Two control boxes stand side by side on a drone's deck, their middles 108 mm apart in y. Design the box without its lid; we need 40,000 a year.

Take the middle of the box's underside as origin, with z up.

- Board: 70 × 52 × 1.6 mm, M3 screws at (±30, ±21). It needs 5 mm below for joints and 10 mm above for plugs.
- Lid: flat, 80 × 72 mm with 5 mm corners, M3 screws at (±35, ±31), on a rubber gasket.
- Fixing: two rubber isolators at (0, ±43), which snap into a 2.5 mm plate with a 7.3 mm hole.
- Cables: one 12 mm grommet in the +x wall, at z = 15.

Motor supply leads with 40 A pass close by, and 2.4 GHz radios stand near, so the box must screen the board. It is hosed down daily and shaken by six rotors.

Screening asks for metal, and the posts, ears and thin walls ask for a casting. At this volume that is an A380 die casting, powder coated against the spray.

Coated all over and shut on plain rubber, the box wouldn't screen the board. Lid and box would meet only at the screws, with slots up to 70 mm long between them, and half a wave at 2.4 GHz is 62 mm, so the radios would get in. The whole casting therefore first gets a conductive trivalent chromate coat, which bears the heat of the powder's oven, and the rim and the pillars' tops are masked from the powder.

The gasket and the lid must carry the contact on; without both, the slots stay open to the radios. The gasket's designer is asked for conductive rubber filled with silvered aluminium, as carbon or silvered copper would corrode the wet rim. The lid's designer is asked for a lid 3 mm thick, chromated and free of paint and anodising where it lies on the gasket. Such rubber is stiff, and a 1.5 mm sheet, which bends eight times as far under the same load, could bow off it halfway between the screws.

The outline follows the lid, 80 × 72 mm. The height of 24 mm comes from the stack: posts to 8.5 mm give 6 mm over the 2.5 mm floor, then 1.6 mm of board and nearly 14 mm for plugs. The walls taper for the mould, from about 3.2 mm at the floor to 2.1 mm at the rim.

Four corner pillars merge with the walls and take the lid's screws, so the gasket is pressed at its corners. Two ears go on from the floor at the 2.5 mm that the isolators need. Over both ears the box measures 101 mm, which leaves 7 mm to its neighbour.

The threads are drilled and tapped after casting. The cable hole is drilled too, because it lies across the die's opening.

The part in build123d (millimetres):

```python
"""Module case."""

import math
from build123d import *

X = Vector(1, 0, 0)
Z = Vector(0, 0, 1)
CUT = Mode.SUBTRACT
PITCH = {3: 0.5, 4: 0.7, 5: 0.8, 6: 1}


def tan(angle):
    return math.tan(math.radians(angle))


def pair(x, y):
    return [(x, y), (x, -y)]


def corners(x, y):
    return pair(x, y) + pair(-x, y)


def hole(at, along, d, depth, **more):
    return dict(at=tuple(at), along=tuple(along), d=d, depth=depth, **more)


def tapped(at, along, size, length):
    return hole(at, along, size - PITCH[size], length + 3 * PITCH[size], tap=size, tap_depth=length)


MOUNT_HOLE = 7
CASE_L = 80
CASE_W = 72
CASE_H = 24
CASE_FLOOR = 2.5
CASE_SCREWS, CASE_EARS, CASE_PORT_Z, CASE_PORT_D = corners(35, 31), pair(0, 43), 15, 12
MODULE_SCREWS = corners(30, 21)
MODULE_BOARD_Z = 8.5
CASE_HOLES = ([tapped((x, y, CASE_H), -Z, 3, 8) for x, y in CASE_SCREWS] + [tapped((x, y, MODULE_BOARD_Z), -Z, 3, 5.2) for x, y in MODULE_SCREWS]
              + [hole((CASE_L / 2, 0, CASE_PORT_Z), -X, CASE_PORT_D, 8)])


def outline(points, plane=Plane.XY, radius=0):
    """A sketch of straight sides, with its corners rounded."""
    if sum(a[0] * b[1] - b[0] * a[1] for a, b in zip(points, [*points[1:], points[0]])) < 0:
        points = points[::-1]
    with BuildSketch(plane) as sketch:
        Polygon(*points, align=None)
        if radius:
            fillet(sketch.vertices(), radius)
    return sketch.sketch


def panel(length, width, radius, at=(0, 0, 0), plane=Plane.XY):
    """A sketch of a rectangle with round corners."""
    return outline([(at[0] + i * length / 2, at[1] + j * width / 2) for i, j in ((1, 1), (-1, 1), (-1, -1), (1, -1))], plane.offset(at[2]), radius)


def boss(at, d, height, draft=0, along=Z, mode=Mode.ADD):
    """A round boss, or a cored hole, that narrows by its draft."""
    base = Plane(at, z_dir=along)
    add(Solid.make_cone(d / 2, d / 2 - height * tan(draft), height, base) if draft else Solid.make_cylinder(d / 2, height, base), mode=mode)


def drill(holes):
    """Drilled holes with their points; threads stand at the major diameter."""
    for h in holes:
        r, top = h.get("ream", h["d"]) / 2, h.get("tap", 0) / 2
        mouth = [(top, 0), (top, h["tap_depth"]), (r, h["tap_depth"])] if top else [(r, 0)]
        if "countersink" in h:
            mouth = [(h["countersink"] / 2, 0), (r, h["countersink"] / 2 - r)]
        half = outline([(0, 0), *mouth, (r, h["depth"]), (0, h["depth"] + 0.6 * r)], Plane.XZ).face()
        add(Plane(h["at"], z_dir=h["along"]) * Solid.revolve(half, 360, Axis.Z), mode=CUT)


blank = False

with BuildPart() as part:
    # Chromated all over; the rim and the pillars' tops stay free of powder, for contact with the conductive gasket
    extrude(panel(CASE_L, CASE_W, 5), CASE_H, taper=1)
    extrude(panel(15, 2 * CASE_EARS[0][1] + 15, 7), CASE_FLOOR, taper=3)
    extrude(panel(CASE_L - 5, CASE_W - 5, 3, (0, 0, CASE_H)), CASE_FLOOR - CASE_H, taper=2, mode=CUT)
    for x, y in CASE_SCREWS:
        boss((x, y, 1), 8.4, CASE_H - 1, 1.5)
    for x, y in MODULE_SCREWS:
        boss((x, y, 1), 7, MODULE_BOARD_Z - 1, 3)
    for x, y in CASE_EARS:
        boss((x, y, CASE_FLOOR), MOUNT_HOLE + 0.3, CASE_FLOOR, 3, -Z, CUT)
    if not blank:
        drill(CASE_HOLES)

result = part.part
```
